An emergency lever needs a post to turn on. The post is fixed for good to the back of a steel channel 41 high, whose upper edge is rounded R4. Heights are from the channel's underside, distances to the right of its mid-length.

The lever's M6 pivot bolt sits 37 right and 90.5 up. If someone pushes the lever hard against its lock, the bolt takes about 980 N along the channel, acting 4 mm behind the post's middle. A motor plate swings 3.5 mm behind the channel's back and must stay clear by 0.5. Its greased lower tongue presses on the post with 100 N at 29 to 40 right and about 29 up, and slides up to 43 on release.

A steel block occupies the channel's back from 42.5 to 56.5 right, up to 30. The sill is damp. We need 3,000 a year.

The clearance leaves 3 mm for the thickness, so strength has to come from width and grade. The post is a strip 21.5 wide, from 28 to 49.5. Where it leaves the channel, 49.5 mm below the bolt, 980 N gives 48.5 N m over 231 mm³, or 210 MPa. S235 would have little left over, so I take S355. The load's 4 mm offset also twists the strip, but that stress peaks in the middle of the face, away from the bent edges.

It is laser-cut and flat, MIG-welded to the channel and then zinc-plated with it against the damp. The foot reaches down to 27 beside the steel block and sits on the block at 30. The tongue therefore presses where the channel's wall stands right behind the post. The bolt hole is 6.4, which leaves play for adjustment. The strip runs up to 166.

CAD program (CadQuery, mm):

```python
"""Upright."""

import cadquery as cq

BLOCK_W = 12
BLOCK_H = 22
BLOCK_Y = 48.5
ARM_T = 8
PLATE_T = 3
LAP_Z = 27  # the post laps the channel's back down to here
UPRIGHT_Y, UPRIGHT_TOP = (28, 49.5), 166
M6_CLEAR = 6.4
LEVER_AT = (37, 90.5)

near, far = UPRIGHT_Y
upright = (
    cq.Workplane("XY")
    .polyline([
        (near, LAP_Z),
        (BLOCK_Y - BLOCK_W / 2 - 0.5, LAP_Z),
        (BLOCK_Y - BLOCK_W / 2 - 0.5, ARM_T + BLOCK_H),
        (far, ARM_T + BLOCK_H),
        (far, UPRIGHT_TOP),
        (near, UPRIGHT_TOP),
    ])
    .close()
    .extrude(PLATE_T)
    .edges("|Z")
    .edges("<Y or >Y")
    .fillet(1.5)
    .faces(">Z")
    .workplane(origin=(0, 0, 0))
    .moveTo(*LEVER_AT)
    .hole(M6_CLEAR)
)

result = upright
```
